- Helps a 6 mm steel post to hold a fixed 25 mm axle square, and sets how far the drum sits from that post.
- Datum: the post's inner face, on the axle's centre line.
- The axle passes through the post as a 17 mm square. A nut outside, tightened to 100 N m, pulls the shoulder of its 25 mm round part against the post's inner face.
- The inner ring of a ball bearing, 25 mm bore and 32 mm outside, must stop 32.5 mm from the datum. The bearing's seal and outer ring turn and mustn't be touched.
- A ratchet with a 42 mm bore turns between 27.5 and 32.5 mm from the datum.
- Nuts and bolt ends on the ratchet sweep round the axle from 17.5 mm outwards, no closer than 25.2 mm to the centre line.
- Load: up to 500 N across the axle.
- Stays on the post for life, in oil mist and splashes.
- 2,000 a year.

This is a plain turned sleeve in S235, which welds readily to the post; it is coated with the post, its fits masked.

The body is 45 mm across. That leaves nearly 10 mm of wall round the bore and a broad foot for the weld, while the passing nuts clear it by 2.7 mm.

The bore is 25.3 mm, so the axle still slides in after welding. That 0.3 mm of play over 32.5 mm would let the axle lean by half a degree, so it's the nut, pulling the axle's shoulder against the post, that keeps it square; the sleeve stiffens the post round that shoulder.

At 24.5 mm from the post the body steps down to a nose 31 mm across and 8 mm long. The step stays 3 mm off the ratchet, and the nose reaches through the ratchet's bore with 5.5 mm to spare all round. Being 1 mm smaller than the bearing's inner ring, the nose presses on that ring alone. A 1 mm chamfer breaks the body's edge.

The part in FreeCAD (millimetres):

```python
"""Support hub."""

import FreeCAD as App
import Part
from FreeCAD import Vector

PLATE = 6
POST_Y = 95
INSIDE_Y = POST_Y - PLATE
DRUM_Y = -8
DISC_T = 1.5
HUB_L = 47
AXLE_D = 25
INNER_RING_D = 32
HUB_Y = DRUM_Y - DISC_T - HUB_L
SPACER_D = INNER_RING_D - 1
SUPPORT_D, SUPPORT_NOSE = 45, 8


def support_outline():
    length, bore, nose = HUB_Y + INSIDE_Y, AXLE_D / 2 + 0.15, SPACER_D / 2
    return [(bore, 0), (SUPPORT_D / 2, 0), (SUPPORT_D / 2, length - SUPPORT_NOSE - 1), (SUPPORT_D / 2 - 1, length - SUPPORT_NOSE),
            (nose, length - SUPPORT_NOSE), (nose, length), (bore, length)]


points = [Vector(r, 0, z) for r, z in support_outline()]
profile = Part.Face(Part.makePolygon(points + points[:1]))
result = profile.revolve(Vector(0, 0, 0), Vector(0, 0, 1), 360)
Part.show(result)
```
